This part locks a round decoration to the side of a talking toy until a child pushes it in by 0.5 mm and turns it a quarter. From the body's seat, on the part's axis: the wall is 2 mm thick and leans inward by 1° both ways from the axis, along the locked lugs, with a keyhole made of a 10.5 mm round and a 15.5 x 5.5 mm slot; behind it are two ramps 0.4 mm high with square ends, two teeth 1 mm wide and 0.4 mm high, and blocks that end the turn; a wall that shields the wires stands 6.6 mm behind the seat. In front, a foam ring of 17 to 23.6 mm pushes outward with 19 N at 2.4 mm thick, and the decoration, which is glued to this part, has a 24.7 mm mouth with a step 4.2 mm from the seat. Make 6,000 a year, for a 70 N pull and a 1 N m twist, in bags that reach 50 °C.

Lugs carry the pull, so that the foam only has to keep them behind the ramps. There are two, 5 mm wide, 2.2 mm thick and 15 mm over both. The pull and the foam's push together put 44.5 N on each. The wall leans by 1°, so lugs with flat faces would touch it only at their tips, 2.45 mm from the root, and bend to about 35 MPa at the grooved section. ABS yields at about 40 MPa, but at about 30 MPa when it is at 50 °C, so flat faces would miss the pull in a hot bag by about 5 MPa. Each bearing face therefore slopes by 1°, rising from the tip toward the stem. It lies flat on the wall, the load acts 1.35 mm from the root, and the stress is about 19 MPa. ABS carries that.

The groove, 1.5 x 0.5 mm, drops over the tooth, so ramps and teeth share the twist on four flanks. These are small, and the 1 N m must be tested. Each lug's leading edge is bevelled to climb the ramp, while the other stays square to lock.

A 10 mm stem turns in the wall. Its chamfered nose runs 1.2 mm past the lugs and finds the round hole first. It ends 5.5 mm behind the seat, or 6 mm when pushed.

The 24.4 x 1.8 mm disc fills the decoration's mouth and backs the foam. Two windows in it let the mould's core form the lugs' bearing faces, which saves a slide.

The part in build123d (millimetres):

```python
"""Pod plug. Its nose finds the keyhole's round before the lugs reach the wall, so that it can be turned until they drop in.
Z runs outward from the decoration's rim, 0.4 mm in front of the body's seat."""

import math
from build123d import *

SIZE = 66
WALL = 2
DRAFT, RIB_DRAFT = 1, 0.7
ROOT_R = 0.4
SEAT_X = SIZE / 2 + 0.2
POD_X = SEAT_X + 0.4  # the decoration's rim, which turns clear of the seat
CATCH_H = 0.4
GROOVE_W, GROOVE_H = 1.5, CATCH_H + 0.1  # in each lug's face, for a tooth that shares a twist with the ramp
WASHER_FITTED = 2.4
DISC_D, DISC_T, DISC_SUNK = 24.4, 1.8, SEAT_X + WASHER_FITTED - POD_X
PLUG_D, PLUG_L, PLUG_WALL, NOSE_L = 10, 4.7, 1.6, 1.2
LUG_R, LUG_W, LUG_LEAD, KEYHOLE_LEAD = 7.5, 5, 0.4, 0.6
TRACK_X = SEAT_X - WALL
LUG_Z = TRACK_X - LUG_R * math.tan(math.radians(DRAFT)) - POD_X  # the bearing faces' height at the lugs' tips
UP = (Align.CENTER, Align.CENTER, Align.MIN)


def lean(height, angle=RIB_DRAFT):
    return abs(height) * math.tan(math.radians(angle))


def level(z, toward=1):
    """The plane at z, facing up or down."""
    return Plane((0, 0, z), x_dir=(1, 0, 0), z_dir=(0, 0, math.copysign(1, toward)))


def peg(d, root, tip, mode=Mode.ADD):
    """A drafted round at the current locations, d across at its tip."""
    with Locations(level(root, tip - root)):
        Cone(d / 2 + lean(tip - root), d / 2, abs(tip - root), align=UP, mode=mode)


def roots(part, z):
    """The edges where posts, ribs and walls rise from the largest flat face at z."""
    floor = part.faces().filter_by(Plane.XY).filter_by_position(Axis.Z, z - 0.01, z + 0.01).sort_by(SortBy.AREA)[-1]
    return [edge for wire in floor.inner_wires() for edge in wire.edges()]


def lug_windows():
    """The drafted windows through which the core forms the lugs' bearing faces."""
    with BuildPart() as windows:
        with BuildSketch(level(DISC_SUNK + DISC_T, -1)):
            Rectangle(2 * LUG_R + 1, LUG_W + 0.7)
            Circle(LUG_R + 0.4, mode=Mode.INTERSECT)
            Circle(PLUG_D / 2 - 0.2, mode=Mode.SUBTRACT)
        extrude(amount=DISC_SUNK + DISC_T - LUG_Z + GROOVE_H, taper=DRAFT)
    return windows.part


tip, floor = -PLUG_L - NOSE_L, PLUG_WALL - PLUG_L - NOSE_L
with BuildPart() as lugs:
    with BuildSketch(level(-PLUG_L)):
        Rectangle(2 * LUG_R + 1, LUG_W)
        Circle(LUG_R, mode=Mode.INTERSECT)
    extrude(amount=PLUG_L)
    chamfer(lugs.edges().group_by(Axis.Z)[0], KEYHOLE_LEAD)
    with PolarLocations(0, 2), Locations(Pos(LUG_R, 0, LUG_Z) * Rot(0, DRAFT, 0)):  # each bearing face slopes with the wall, and lies flat on it
        Box(LUG_R, 2 * LUG_W, PLUG_L, align=UP, mode=Mode.SUBTRACT)
        Box(LUG_R, GROOVE_W, 2 * GROOVE_H, mode=Mode.SUBTRACT)  # the groove for the track's tooth
        with Locations((0, -LUG_W / 2)):  # each lug's leading edge is bevelled for the ramp; the other locks
            Box(LUG_R, LUG_LEAD * math.sqrt(2), LUG_LEAD * math.sqrt(2), rotation=(45, 0, 0), mode=Mode.SUBTRACT)
with BuildPart() as plug:
    peg(PLUG_D, DISC_SUNK, tip)
    chamfer(plug.edges().sort_by(Axis.Z)[0], NOSE_L - 0.2)
    with BuildSketch(level(DISC_SUNK)):
        Circle(DISC_D / 2)
    extrude(amount=DISC_T)
    fillet(roots(plug, DISC_SUNK), ROOT_R)
    add(lug_windows(), mode=Mode.SUBTRACT)
    add(lugs.part)
    peg(PLUG_D - 2 * PLUG_WALL, DISC_SUNK + DISC_T, floor, Mode.SUBTRACT)
    fillet(plug.edges().filter_by(GeomType.CIRCLE).sort_by_distance((0, 0, floor))[0], ROOT_R)

result = plug.part
```
